A floor robot's laser scanner spins in the open above its deck, and this part shields it and carries a cap over it. Sizes are from the scanner's axis, heights from the floor, angles anticlockwise from the robot's left. The head is 60 mm across, ends at 93.5 mm and looks out at 82 mm. The part comes up from below through a 75.3 mm hole in the deck, whose underside is at 70.3 mm and whose glass face is at 75.8 mm. Three screws of 2.9 mm, 43 mm out at 10, 105 and 245 degrees, clamp it between the scanner's plate at 62.4 mm and the deck's bosses at 64 mm. The scanner's belt runs out at −45 degrees. The cap's rim, 66 mm inside and 71 mm outside, rests at 89 mm and its roof at 94.7 mm. Furniture may strike the cap sideways with 100 N. We need 200,000 a year.

The guard has to be stiff, yet hide little of the scanner's view. PC-ABS is tougher than plain ABS, and injection moulding makes collar, posts and feet in one piece.

Four posts, 6 mm wide and about 3.5 mm deep, start 31.1 mm from the axis, 1.1 mm clear of the head. They flare at the root. At 89 mm each steps in to form the cap's shoulder, and this thinner neck is the weakest section: 25 N × 4 mm over 3 mm³ gives 33 MPa.

The collar is 75 mm across, fills the deck's hole and ends just above the glass. Below it, three short legs lean outward to ears 1.6 mm thick, which fill the gap between plate and bosses. The legs stand only at the three screw angles, so the belt passes freely between two of them.

CAD program (CadQuery, mm):

```python
"""Turret guard."""

import math
import cadquery as cq

DRAFT = 0.6
LEAN = math.tan(math.radians(DRAFT))
COVE = 1
CLEAR = 3.2
HEIGHT = 97
GLASS_Z = 75.8
DECK_Z = 70.3
COLLAR_D = 75
CAP_Z = 89
GUARD_POSTS, GUARD_POST_W, GUARD_POST_R = 4, 6, (31.1, 34.8)
GUARD_FOOT_R = 38  # its legs lean out
LIDAR_EARS, LIDAR_EAR_R, LIDAR_Z, LIDAR_BOSS_Z = (10, 105, 245), 43, 60.4, 64


def polar(angle, r):
    return (r * math.cos(math.radians(angle)), r * math.sin(math.radians(angle)))


def turned(profile):
    """Revolves a profile (r, z) about the upright axis."""
    return cq.Workplane("YZ").polyline(profile).close().revolve(360, (0, 0, 0), (0, 1, 0))


r, ear_z = COLLAR_D / 2, LIDAR_Z + 2
leg = turned([(35.6, DECK_Z), (r, DECK_Z), (GUARD_FOOT_R, ear_z), (35.8, ear_z)]).intersect(
    cq.Workplane("XY", origin=(0, 0, DECK_Z))
    .polyline([polar(-7.5, 30), polar(-7.5, 45), polar(7.5, 45), polar(7.5, 30)])
    .close()
    .extrude(ear_z - DECK_Z, taper=1)
)
ear = (
    cq.Workplane("XY", origin=(0, 0, ear_z))
    .moveTo(*polar(-6, 36.5))
    .lineTo(*polar(-6, 41))
    .threePointArc((41, 0), polar(6, 41))
    .lineTo(*polar(6, 36.5))
    .threePointArc((36.5, 0), polar(-6, 36.5))
    .close()
    .extrude(LIDAR_BOSS_Z - ear_z)
    .union(
        cq.Workplane("XY", origin=(0, 0, ear_z))
        .center((41 + LIDAR_EAR_R) / 2, 0)
        .slot2D(LIDAR_EAR_R - 41 + 8, 8)
        .extrude(LIDAR_BOSS_Z - ear_z)
    )
    .cut(
        cq.Workplane("XY", origin=(0, 0, ear_z))
        .center(LIDAR_EAR_R, 0)
        .circle(CLEAR / 2)
        .extrude(LIDAR_BOSS_Z - ear_z)
    )
)
foot = leg.union(ear)

inner, outer = GUARD_POST_R
half, top = GUARD_POST_W / 2, HEIGHT - 2.3
# flared at its root; the cap sits on its shoulder
flank = [(half + 2, 75), (half + 2, 76.6), (half, 78.6), (half - (top - 78.6) * LEAN, top)]
post = (
    cq.Workplane("YZ", origin=(inner - 1, 0, 0))
    .polyline(flank + [(-y, z) for y, z in reversed(flank)])
    .close()
    .extrude(outer - inner + 1)
    .intersect(
        turned([(inner, 75), (outer, 75), (outer - 0.15, CAP_Z), (33, CAP_Z), (32.95, top - COVE), (32.95 - COVE, top), (inner + 0.2, top)])
    )
)

part = turned([(31, 73.8), (31, 75.6), (35.8, 76.7), (r - 0.4, 76.5), (r - 0.1, GLASS_Z), (r, DECK_Z), (35.6, DECK_Z), (35.5, 73.8)])
for angle in LIDAR_EARS:
    part = part.union(foot.rotate((0, 0, 0), (0, 0, 1), angle))
for k in range(GUARD_POSTS):
    part = part.union(post.rotate((0, 0, 0), (0, 0, 1), k * 360 / GUARD_POSTS))

result = part
```
